A gripper hangs from a balancer arm on a long post, and this piece fixes the post's top to the turning hub. Datum is the contact face on top, and the swivel axis.

Above it lies a 6 mm brake disc, and on that a 165 mm square hub with four M12 threads on a 130 mm square. The disc has clearance holes to match. The swivel spindle's end, 39.8 mm in diameter, sticks 8 mm down past the datum. The brake's caliper, which doesn't turn with the post, comes within 114.5 mm of the axis and reaches 19 mm below the datum. Below is the post: steel tube, 75 mm square with a 4 mm wall, sides parallel to the bolt square.

It carries 900 N hanging, 84 N·m of brake torque, and a 200 N push on the handles 0.84 m below. The post has to come off for transport with ordinary spanners. 40 off per year, used indoors.

A flat plate does this: S355, laser-cut, welded round the top of the post. It matches the hub's 165 square so that all four bolts have metal round them, with 15 corner radii: the corners sweep 110.5 from the axis and pass the caliper by 4.

The 200 N push makes 168 N·m, or about 1.3 kN on a pair of bolts, and the 900 N hanging adds 450 N. They sit 27.5 outside the tube's face, so a 12 thick plate bends there at 1,740 × 27.5 / 3,960 mm³ = 12 MPa on average, and at 27 MPa if only the 75 along the tube bears (1,800 mm³). That is low, which suits a joint the operator feels through the handles.

The bolts stand off the tube's corners, where a 24 washer leaves 30 to the tube for the weld and a spanner. The middle hole is 40.2, so the spindle's end guides the post to within 0.2 of centre before the bolts go in, and their 13.5 holes needn't locate anything.

The same four bolts are all that fixes the 3 kg brake disc, so as drawn it can fall when the post comes off. So the designer of the disc and hub is asked for two M6 x 16 countersunk screws between them, 68 from the axis on opposite sides, midway between the bolts. They reach 10 into the hub, and countersinks 14 wide sink their heads 0.3 up into the disc's underside. This flange covers them, so its contact face stays plain and still seats flat. Until the disc has those screws, it must be held by hand whenever the post comes off.

The part in CadQuery (millimetres):

```python
"""Post flange. z = 0 is the underside, welded to the post; the contact face is at z = 12."""

import cadquery as cq

CLEAR = {3: 3.4, 4: 4.5, 5: 5.5, 6: 6.6, 8: 9, 10: 11, 12: 13.5, 16: 18}
WELD_GAP = 0.2
SPIGOT_D = 40
HUB_W = 165
HUB_R = 15
HUB_BOLTS = 130
POST_FLANGE_T = 12


def square_flange(bore, hole_d, thickness):
    return (
        cq.Workplane("XY")
        .rect(HUB_W, HUB_W)
        .extrude(thickness)
        .edges("|Z")
        .fillet(HUB_R)
        .faces(">Z")
        .workplane(origin=(0, 0, thickness))
        .hole(bore)
        .faces(">Z")
        .workplane(origin=(0, 0, thickness))
        .rarray(HUB_BOLTS, HUB_BOLTS, 2, 2)
        .hole(hole_d)
    )


result = square_flange(SPIGOT_D + WELD_GAP, CLEAR[12], POST_FLANGE_T)
```
